This arm carries the right side of a heated lid and slides 23 mm down to press it shut, through a deck slot 9 mm wide. Positions are rearward/up in mm from a shaft's axis, lid raised. On the inner side it holds a roller on a 5 mm pin at −48.5/11.5 and a 6 mm guide pin at −34/−19. On the outer side it holds a 9 mm wide ball rail, 64 long about −48.5/0, with M4 threads at 20 mm from below; a 4 mm stop pin at −40.5/35; and a spring's 4 mm post at −32/−27. The lid's plate lies 109 up, with M3 screws at −52.5, −45 and −37.5, and its height must be adjustable by half a millimetre either way. At a stall the roller takes about 170 N, in a plane 3.5 mm from the arm's inner face. Volume is 200 a year.

Everything here hangs on one flat bar, so I cut it from 6 mm mild steel by laser and make all holes in one jig. In the 9 mm slot, 6 leaves 3 mm in all. The load hardly matters: 170 N, 6.5 mm from the bar's middle, on the 20.9 x 6 mm left beside a rail screw's countersink, gives 9 MPa. The thickness is there for the fixings, since an M3 thread in the top edge leaves 1.5 mm on each side.

The bar is 30 wide, enough for the rail and the pins beside it. The rail is screwed from behind, and its three M4 heads are countersunk in the inner face, where the crank passes. All pin holes are 0.02 under size for pressing.

The top ends at 108.5, half a millimetre short of the lid's plate. A shim of 0 to 1 mm fills the gap and sets the lid's height. The lower corners are rounded to 4 mm.

CAD program (CadQuery, mm):

```python
"""Right arm."""

import cadquery as cq

PITCH = {2.5: 0.45, 3: 0.5, 4: 0.7, 5: 0.8, 6: 1.0}
CLEAR = {2.5: 2.7, 3: 3.4, 4: 4.5, 5: 5.5}
TAPPED = {2.5: 7.5, 3: 7, 4: 8, 5: 9, 6: 8.5}  # usual depth of a blind thread
SINK_D = {3: 6.8, 4: 9.1, 5: 11.3}  # countersinks for ISO 10642
TIGHT = 0.02  # holes for pressed pins are reamed so much under size
BLOCK_Y = -7.5
AXLE_Y, AXLE_Z = 41, 71
PRESS = 23
REACH = AXLE_Y - BLOCK_Y  # the roller pulls straight under the middle of the lid's heated plate
ARM_T = 6
ARM_FRONT = -57.5
ARM_W = 30
ARM_FOOT = -32
ARM_SCREW_Y = (-52.5, -45, -37.5)
SHIM_T = 0.5
ROLLER_AT = (-REACH, PRESS / 2)
RAIL_HOLES = [(-REACH, h) for h in (-20, 0, 20)]
SPRING_FOOT = (-32, -27)
POST_D = 5
POST_STEM_D = 4
TRAVEL_PIN_AT = (-40.5, 35)
TRAVEL_PIN_D = 4
GATE_PIN_AT = (-34, -19)
GATE_PIN_D = 6
LID_Z = 146
LINER_Z = 11
ARM_TOP = LID_Z + PRESS + LINER_Z - AXLE_Z - SHIM_T


def core_depth(size, depth):
    """Full-diameter depth of the tap drill under a blind thread."""
    return depth + 2 * PITCH[size]


def blind_thread(body, points, size, depth=None):
    """A tapped hole at the given points: the thread at its major diameter, and the tap drill below it."""
    depth = depth or TAPPED[size]
    body = body.pushPoints(points).hole(size, depth)
    return body.pushPoints(points).hole(size - PITCH[size], core_depth(size, depth))


def countersunk(body, points, size):
    return body.pushPoints(points).cskHole(CLEAR[size], SINK_D[size], 90)


ARM_PINS = [(ROLLER_AT, POST_D), (SPRING_FOOT, POST_STEM_D), (TRAVEL_PIN_AT, TRAVEL_PIN_D), (GATE_PIN_AT, GATE_PIN_D)]

piece = (
    cq.Workplane("XY", origin=(ARM_FRONT, ARM_FOOT, 0))
    .box(ARM_W, ARM_TOP - ARM_FOOT, ARM_T, centered=False)
    .edges("|Z and <Y")
    .fillet(4)
)

piece = piece.copyWorkplane(cq.Workplane("XY", origin=(0, 0, ARM_T)))
for at, d in ARM_PINS:
    piece = piece.pushPoints([at]).hole(d - TIGHT)

# "YX" looks down, out of the face at z = 0
piece = piece.copyWorkplane(cq.Workplane("YX"))
piece = countersunk(piece, [(y, x) for x, y in RAIL_HOLES], 4)

piece = piece.copyWorkplane(cq.Workplane("ZX", origin=(0, ARM_TOP, 0)))
piece = blind_thread(piece, [(ARM_T / 2, y) for y in ARM_SCREW_Y], 3)

result = piece
```
